Please design the hand grip of an oil filter wrench. It goes over a steel frame, a strip bent to a U. Distances are from the handle's swivel axis.

The frame is 20.4 mm across its two legs and 16 mm wide. The legs are straight to 111.5 mm and close in a round bow that ends at 120.5 mm. Saw teeth 0.6 mm high stand on the strip's edges between 45 and 63 mm; they let a sleeve slide on from the far end and resist its return. Rivet heads reach out to 18 mm and must stay clear.

A hand about 90 mm wide pulls with 250 N, away from the filter, with the fingers on the filter's side. Hands are oily, and the grip must neither turn, slide off nor let the fingers slip. We make 100,000 a year.

Oily fingers need a soft surface and something to pull against, and the grip has to hold on the frame without glue. I mould it in TPE, 96 mm long, starting at 27.5 mm, clear of the rivets. The far end is closed and covers the steel bow.

The inside is rectangular, so it can't turn. At the mouth it is 0.2 mm larger than the frame on every side, for an easy start. The 0.5° draft that the core needs anyway makes it a stretch fit from about 23 mm in, up to 0.6 mm a side at the end. The stretched wall, nominally 1.8 mm, settles behind the frame's teeth.

Outside it is about 24 by 20 mm with rounded edges. Four pads on the filter's side, 19 mm apart, rise at 9° toward the far end, so a finger that slides that way has to climb.

The part in CadQuery (millimetres):

```python
"""Grip."""

import cadquery as cq

SHEET = 2.5  # thickness of the frame's strip
DRAFT = 0.5
LINK_W = 15.5
NIP = 0.1  # the gap between the frame's legs is this much less than the width of the link that they clasp at the swivel
FRAME_W = 16
GRIP_FROM, GRIP_L, GRIP_WALL, GRIP_EDGE, GRIP_LIP = 27.5, 96, 1.8, 2, 0.8
LEAD_IN = 0.2  # at the grip's mouth; further in, its draft makes it a stretch fit on the frame
NUBS, NUB_FIRST, NUB_PITCH = 4, 36.5, 19
NUB_L, NUB_W, NUB_RAMP, NUB_EDGE = 11.5, 14, 9, 1.5
LEG_GAP = LINK_W - NIP
LEG_Y = LEG_GAP / 2 + SHEET
GRIP_R = LEG_Y + GRIP_WALL
BOW_AT = GRIP_FROM + GRIP_L - GRIP_R


def grip_core():
    """The room inside the grip as moulded, before the frame stretches it."""
    return (
        cq.Workplane("YZ")
        .workplane(offset=GRIP_FROM)
        .rect(2 * (LEG_Y + LEAD_IN), FRAME_W + 2 * LEAD_IN)
        .extrude(BOW_AT + LEG_Y - SHEET / 2 - GRIP_FROM, taper=DRAFT)
        .faces(">X")
        .edges("|Z")
        .fillet(LEG_Y - SHEET / 2)
    )


# a finger scallop: an oval pad that rises out of the face like a ramp
nub = (
    cq.Workplane("XZ")
    .ellipse(NUB_L, NUB_W / 2)
    .extrude(-2 * NUB_EDGE)
    .faces("<Y")
    .edges()
    .fillet(NUB_EDGE)
    .rotate((0, 0, 0), (0, 0, 1), -NUB_RAMP)
)

grip = (
    cq.Workplane("XY")
    .slot2D(2 * (BOW_AT + GRIP_R), 2 * GRIP_R)
    .extrude(FRAME_W / 2 + GRIP_WALL, taper=DRAFT)
    .faces(">Z")
    .edges()
    .fillet(GRIP_EDGE)
    .mirror("XY", union=True)
)
for k in range(NUBS):
    grip = grip.union(nub.translate((NUB_FIRST + k * NUB_PITCH, -GRIP_R, 0)))

beyond_mouth = (
    cq.Workplane("YZ")
    .workplane(offset=GRIP_FROM)
    .rect(4 * GRIP_R, 4 * GRIP_R)
    .extrude(GRIP_L + GRIP_R)
)
grip = grip.intersect(beyond_mouth).faces("<X").edges().fillet(GRIP_LIP)

result = grip.cut(grip_core())
```
